- Carries a servo's motor, angle sensor and lower gear-axle ends. Greased; 40 °C.
- Datum: centre of the 65 × 30 body; z from its underside; axes at y 0. Millimetres.
- Seams: case below at z 33, cover above at z 37; each takes a spigot set in 1.25.
- Motor, x −12.3: face z 28.5, nose 6.33, M2.5 holes y ±8.5. Its pinion reaches z 33.8 and drives a 24.4 wheel at x 1.5, z 31.9–33.4.
- Bushes 7.06 × 2.5: x 1.5, top z 31.8, 350 N; x −12.3, top z 38.7, inside a gear cup bored 11.5.
- Output, x 17.5: bearing 13 × 5, top z 31; sensor collar 10, face z 25, screws 2.2 at y ±10.3.
- Screws: M2 at (8.7, ±12.2); 2.5 through (±28.6, ±11.1).
- Output's 3.5 pin, radius 7.2, z 31.5–36, stops ±95° from +x under 6.9 N·m.
- 30,000 yearly; moulds open straight.

The motor and the lower end of every gear axle sit on this piece, so it is one moulding in PA6-GF30, and the seats for bushes, bearing, motor nose and sensor are bored afterwards in one set-up.

The upper bush must stand over the motor's pinion, inside the turning cup. A hood 10.5 mm across carries it and leaves 0.5 mm to the cup. Its window toward the wheel runs down through the floor, so a straight core forms it.

The floor is 2.5 mm thick and sunk into the case below. The wheel's pocket passes 0.7 mm from the M2 holes. These are tapped, since a thread-forming screw would split that wall.

Two blocks rise from the floor as stops, hollowed to the pin's radius. At 7.2 mm, 6.9 N·m is 958 N; on about 4.1 × 2.3 mm that is 100 MPa, so a forced arm may dent them. The bearing's boss and two posts reach down to the sensor.

The part in CadQuery (millimetres):

```python
"""Gear deck, finished. With stock above 0 it is as it leaves the mould: seats, lap and threads are still to be cut."""

import cadquery as cq
from math import radians, tan

LENGTH, WIDTH, CORNER_R = 65, 30, 1
Z_DECK = 33
Z_COVER = 37
DRAFT = 0.7
ROOT_R = 0.5
WALL = 1.8
SPIGOT = 1.25
SPIGOT_H = 2
SPIGOT_R = 2
CORNERS = [(x, y) for x in (-28.6, 28.6) for y in (-11.1, 11.1)]  # case screws
CORNER_BOSS = 5.4
Z_UNDER, Z_FLOOR, Z_LEDGE, WELL_WALL, DECK_WALL = 28.5, 31, 34.5, 2.4, 2.05  # the deck's floor is sunk into the middle case
TOP_SCREW_X = 8.7
TOP_SCREWS = [(TOP_SCREW_X, y) for y in (-12.2, 12.2)]
Z_TOP_SCREW = 50.6
PILLAR_D = 4


class Screw:
    def __init__(self, d, length, hole, pilot):
        self.d, self.length, self.hole, self.pilot = d, length, hole, pilot


TOP_SCREW = Screw(2, 18, 2.2, None)  # a machine screw, since one that forms its thread would split the deck beside gear 1
TOP_PITCH, TOP_CORE = 0.4, 1.6  # the deck's cored holes are tapped M2
Z_TOP_THREAD = Z_TOP_SCREW - TOP_SCREW.length - 2 * TOP_PITCH
CASE_SCREW = Screw(2.5, 42, 2.8, 2.1)
SMALL_SCREW = Screw(2.2, 6.5, 2.4, 1.7)
MOTOR_SCREW = Screw(2.5, 5, 2.9, None)


class Gear:
    def __init__(self, module, teeth, shift, backlash):
        self.module, self.teeth, self.shift, self.backlash = module, teeth, shift, backlash

    pitch_d = property(lambda g: g.module * g.teeth)
    tip_d = property(lambda g: g.pitch_d + 2 * g.module * (1 + g.shift))


SHIFT = 0.4
STAGES = [(Gear(m, small, SHIFT, play / 2), Gear(m, large, -SHIFT, play / 2))
          for m, small, large, play in ((0.3, 12, 80, 0.06), (0.4, 13, 56, 0.05), (0.6, 10, 36, 0.04), (0.8, 10, 30, 0.04))]
PINION, WHEEL = zip(*STAGES)  # 0: the motor's pinion and the wheel of gear 1 ... 3: the pinion of gear 3 and the output wheel
OUTPUT_X = 17.5
CENTRE_X = OUTPUT_X - (PINION[3].pitch_d + WHEEL[3].pitch_d) / 2
MOTOR_X = CENTRE_X - (PINION[0].pitch_d + WHEEL[0].pitch_d) / 2
FACE = (1.5, 2, 3.3, 5.8)  # the wheels' widths
Z_WHEEL = (31.9, 33.9, 42.3, 36)  # and their undersides
FLOAT, GAP = 0.1, 0.4  # a gear has three times FLOAT of end play; room between moving faces
STUB_PROUD = 0.2  # gear 3's pinion stands this far above its wheel, so that the wheel's teeth pass clear under gear 2's upper bush, in the cover
Z_GEAR_TOP = Z_WHEEL[2] + FACE[2] + STUB_PROUD
Z_PINION = (30.8, Z_WHEEL[0], 38.8, Z_WHEEL[3] + GAP)
PINION_L = (3, Z_PINION[3] - FLOAT - Z_PINION[1], Z_GEAR_TOP - FLOAT - Z_PINION[2], Z_GEAR_TOP - Z_PINION[3])
TIGHT = 0.04
BUSH_SEAT = 7
BUSH_L = 2.5
BUSH_BOSS, BUSH_PROUD, PIN_HOLE = 10, 0.2, 4
Z_LOW_BUSH = Z_PINION[1] - FLOAT - BUSH_L
Z_HOOD_BUSH = Z_PINION[2] - FLOAT - BUSH_L
HOOD_D, HOOD_OPEN, Z_HOOD = 10.5, 1.5, Z_PINION[0] + PINION_L[0] + GAP


class Bearing:
    def __init__(self, bore, outside, width, ring, shoulder):
        self.bore, self.outside, self.width, self.ring, self.shoulder = bore, outside, width, ring, shoulder


LOW_BEARING = Bearing(6, 13, 5, 8.2, 7)
Z_LOW_BEARING = Z_FLOOR - LOW_BEARING.width
SWING = 95
STOP_R = 7.2
STOP_D = 3.5
STOP_GAP = 0.5
NOSE_SEAT, POT_SEAT = 6.35, 10.05  # these bores in the deck centre the motor and the potentiometer
MOTOR_HOLES = [(0, -8.5), (0, 8.5)]
POT_HOLES = [(0, -10.3), (0, 10.3)]
POST_D = 4.6
Z_POT = Z_LOW_BEARING - 1
MOTOR_AXIS, CENTRE_AXIS, OUTPUT_AXIS = (MOTOR_X, 0), (CENTRE_X, 0), (OUTPUT_X, 0)


def about(x, spots):
    return [(x + dx, dy) for dx, dy in spots]


def rounds(spots, d, z0, z1, draft=0):
    """Posts or holes, d across at z0, that narrow toward z1 by the draft."""
    height = abs(z1 - z0)
    r0, r1 = d / 2, d / 2 - height * tan(radians(draft))
    places = cq.Workplane("XY", origin=(0, 0, min(z0, z1))).pushPoints(spots)
    if draft:
        cone = cq.Solid.makeCone(*((r0, r1) if z1 > z0 else (r1, r0)), height)
        return places.eachpoint(lambda loc: cone.moved(loc), useLocalCoordinates=True)
    return places.circle(r0).extrude(height)


def slab(inset, z0, z1, r=CORNER_R, draft=DRAFT):
    """The case's outline, less inset, drafted from z0 to z1."""
    outline = cq.Sketch().rect(LENGTH - 2 * inset, WIDTH - 2 * inset).vertices().fillet(r)
    plane = cq.Plane((0, 0, z0), (1, 0, 0), (0, 0, 1 if z1 > z0 else -1))
    return cq.Workplane(plane).placeSketch(outline).extrude(abs(z1 - z0), taper=draft)


def stop_blocks():
    """The two blocks that cradle the stop pin. They fill the room between the first wheel, the bearing and the wall."""
    swing = cq.Location((OUTPUT_X, 0, 0), (0, 0, 1), SWING)
    depth = OUTPUT_X - TOP_SCREW_X - PILLAR_D / 2
    outline = (
        cq.Sketch()
        .push([swing * cq.Location((WIDTH / 2, STOP_GAP + depth / 2, 0))])
        .rect(WIDTH, depth)
        .reset()
        .rect(LENGTH, WIDTH - 2 * WALL, mode="i")
        .push([swing * cq.Location((STOP_R, 0, 0))])
        .circle(STOP_D / 2, mode="s")
        .push([CENTRE_AXIS])
        .circle(WHEEL[0].tip_d / 2 + GAP, mode="s")
        .push([OUTPUT_AXIS])
        .circle(LOW_BEARING.outside / 2 + FLOAT, mode="s")
        .reset()
    )
    return (
        cq.Workplane("XY", origin=(0, 0, Z_FLOOR))
        .placeSketch(outline)
        .extrude(Z_WHEEL[3] - GAP - Z_FLOOR, taper=0.5)
        .mirror("XZ", union=True)
    )


def hood_window(stock):
    """The room in the hood: the bore for the motor's nose runs up to the bush's seat, and opens sideways toward gear 1."""
    opening = (
        cq.Workplane("XY", origin=(MOTOR_X + HOOD_OPEN, 0, Z_UNDER))
        .rect(HOOD_D / 2 - HOOD_OPEN + GAP, HOOD_D + GAP, centered=(False, True))
        .extrude(Z_HOOD - Z_UNDER, taper=DRAFT)
    )
    return rounds([MOTOR_AXIS], NOSE_SEAT - 2 * stock, Z_UNDER, Z_HOOD_BUSH + stock).union(opening)


stock = 0

z_lap = Z_COVER + SPIGOT_H
room = (
    slab(WELL_WALL, Z_LEDGE, Z_FLOOR)
    .union(slab(DECK_WALL, z_lap, Z_LEDGE))
    .cut(rounds(CORNERS, CORNER_BOSS, z_lap, Z_FLOOR, -DRAFT))
    .cut(rounds(TOP_SCREWS, PILLAR_D, z_lap, Z_FLOOR, -DRAFT))
    .faces("<Z").edges().fillet(ROOT_R)
    .union(rounds([CENTRE_AXIS], WHEEL[0].tip_d + STOP_GAP, Z_FLOOR, z_lap, -0.5))
)
deck = (
    slab(0, Z_COVER, Z_DECK)
    .union(slab(SPIGOT - stock, Z_COVER, z_lap, SPIGOT_R, draft=0))
    .union(slab(SPIGOT, Z_DECK, Z_UNDER, SPIGOT_R))
    .cut(room)
    .union(stop_blocks())
)
# The hood over the motor's pinion is open toward gear 1 and carries the bush of gear 2
deck = deck.union(rounds([MOTOR_AXIS], HOOD_D, Z_FLOOR, Z_HOOD_BUSH + BUSH_L - BUSH_PROUD, DRAFT)).cut(hood_window(stock))
# Bush seats, bearing seat and the potentiometer's posts
deck = deck.union(rounds([CENTRE_AXIS], BUSH_BOSS, Z_FLOOR, Z_LOW_BUSH + BUSH_L - BUSH_PROUD))
for axis, z in ((MOTOR_AXIS, Z_HOOD_BUSH), (CENTRE_AXIS, Z_LOW_BUSH)):
    deck = deck.cut(rounds([axis], BUSH_SEAT - 2 * stock, z + stock, z + BUSH_L))
deck = (
    deck.union(rounds([OUTPUT_AXIS], LOW_BEARING.outside + 2 * WALL, Z_POT, Z_UNDER, -DRAFT))
    .union(rounds(about(OUTPUT_X, POT_HOLES), POST_D, Z_POT, Z_UNDER, -DRAFT))
    .cut(rounds([OUTPUT_AXIS], LOW_BEARING.outside - TIGHT - 2 * stock, Z_LOW_BEARING + stock, Z_FLOOR))
)
for spots, d in (([OUTPUT_AXIS], POT_SEAT - 2 * stock), ([CENTRE_AXIS], PIN_HOLE), (about(OUTPUT_X, POT_HOLES), SMALL_SCREW.pilot),
                 (about(MOTOR_X, MOTOR_HOLES), MOTOR_SCREW.hole), (TOP_SCREWS, TOP_CORE), (CORNERS, CASE_SCREW.hole)):
    deck = deck.cut(rounds(spots, d, Z_POT, z_lap))
deck = deck.cut(rounds(TOP_SCREWS, TOP_SCREW.d + FLOAT, Z_COVER, z_lap))  # the thread starts below the thin spigot
if not stock:
    deck = deck.cut(rounds(TOP_SCREWS, TOP_SCREW.d, Z_TOP_THREAD, Z_COVER))

result = deck
```
